This is the pressure tube of a motorcycle shock absorber, and every other piece of the upper half hangs on it. Heights are from its open lower mouth.

Inside run a rod guide (31.9 mm) and a free piston (31.8 mm), each with a 28 x 2.5 O-ring, in a 32 mm bore. Between them the rod's piston slides on a 32 mm PTFE band, which sweeps the bore from 53 to 96 mm. A DIN 472 32 x 1.5 heavy circlip holds the guide's face at 4.5 mm. Outside, a striker cap of 37.3 mm bore has its rim turned in to 35.8 mm, ending at 10 mm. Between this cap and the tube's mouth lies a steel plate, 35.2 mm across and 4 mm thick, through which the bump stop's load reaches the tube. A sleeve of 37.2 mm bore, with a 39.3 mm socket open upward, pushes up at 141 mm with as much as 10.7 kN. A 35.5 mm cap with a 31.8 mm spigot closes the top at 177.5 mm, and a steel tab is welded on at 152.5 mm.

The oil reaches 110 bar. The tube carries 12 kN in compression and up to 19.3 kN in tension from the circlip. It meets salt and grit; 60,000 are needed a year.

The tube must hold pressure, take welds and give two O-rings and the piston's band a smooth bore, so I use S355, turned from ready-to-hone 40 x 32 tube. The stock leaves enough metal for a solid collar, 39 mm across and 3 mm high, at 141 mm, which carries the sleeve.

Elsewhere the outside is 37 mm. The 2.5 mm wall sees 11 x 16 / 2.5 = 70 MPa at 110 bar. At the top it steps down to 35.5 mm to match the cap, with a 0.5 mm chamfer that opens the weld seam. At the circlip's groove, 19.3 kN over 183 mm² gives 105 MPa.

The mouth flares to 33.4 mm, wider than the 33 mm of a free O-ring. A second flare follows the circlip groove, because the rings must climb that edge too. A groove 3 mm wide, with a 35.6 mm root, takes the striker cap's rim. The bore is honed, and masked when the outside is chromed after welding.

CAD program (CadQuery, mm):

```python
"""Body tube."""

import cadquery as cq

CENTRES = 310
EYE_D = 26
CAP_D = 35.5
CAP_H = 9
FOOT_H = 4.5
TUBE_D, TUBE_L, NECK_L, NECK_STEP, MOUTH_CH, SEAM = 37, 177.5, 5.5, 0.7, 0.5, 0.5
BORE, LEAD_L, LEAD_W = 32, 1.5, 0.7  # bore and the seals' lead-in
CLIP_EDGE = 3
CLIP_SLOT = 1.6
CLIP_GROOVE = 33.7
COLLAR_D, COLLAR_L = 39, 3  # carries the spring's load under the preload sleeve
STRIKER_T = 1
STRIKER_H = 15
STRIKER_BORE = 37.3
PLATE_T = 4
RIM_L, RIM_IN, RIM_ROOT, RIM_SLOT = 2.5, 0.75, 35.6, 3  # the striker cap's rim is rolled into a groove
SLEEVE_L = 58
SOCKET_L = 15
EAR_W = 30
BOLT_Z = EAR_W / 2
EYE_Z = BOLT_Z + CENTRES
CAP_Z = EYE_Z - EYE_D / 2 - FOOT_H - CAP_H
TUBE_Z = CAP_Z - TUBE_L
STRIKER_Z = TUBE_Z - PLATE_T - STRIKER_T
SLEEVE_Z = 219
COLLAR_AT = SLEEVE_Z + SLEEVE_L - SOCKET_L - TUBE_Z
RIM_AT = STRIKER_Z + STRIKER_H - RIM_L * (1 - (STRIKER_BORE - TUBE_D) / 2 / RIM_IN) - TUBE_Z

# half section, as (radius, height)
outside = [
    (TUBE_D / 2 - MOUTH_CH, 0),
    (TUBE_D / 2, MOUTH_CH),
    (TUBE_D / 2, RIM_AT),
    (RIM_ROOT / 2, RIM_AT),
    (RIM_ROOT / 2, RIM_AT + RIM_SLOT),
    (TUBE_D / 2, RIM_AT + RIM_SLOT),
    (TUBE_D / 2, COLLAR_AT),
    (COLLAR_D / 2, COLLAR_AT),
    (COLLAR_D / 2, COLLAR_AT + COLLAR_L),
    (TUBE_D / 2, COLLAR_AT + COLLAR_L),
    (TUBE_D / 2, TUBE_L - NECK_L),
    (CAP_D / 2, TUBE_L - NECK_L + NECK_STEP),
    (CAP_D / 2, TUBE_L - SEAM),
    (CAP_D / 2 - SEAM, TUBE_L),  # opens the weld seam
]
inside = [
    (BORE / 2, TUBE_L),
    (BORE / 2, CLIP_EDGE + CLIP_SLOT + LEAD_L),
    (BORE / 2 + LEAD_W, CLIP_EDGE + CLIP_SLOT),  # the O-rings climb this edge on their way in
    (CLIP_GROOVE / 2, CLIP_EDGE + CLIP_SLOT),
    (CLIP_GROOVE / 2, CLIP_EDGE),
    (BORE / 2, CLIP_EDGE),
    (BORE / 2, LEAD_L),
    (BORE / 2 + LEAD_W, 0),
]

tube = cq.Workplane("XZ").polyline(outside + inside).close().revolve(360, (0, 0), (0, 1))

result = tube
```
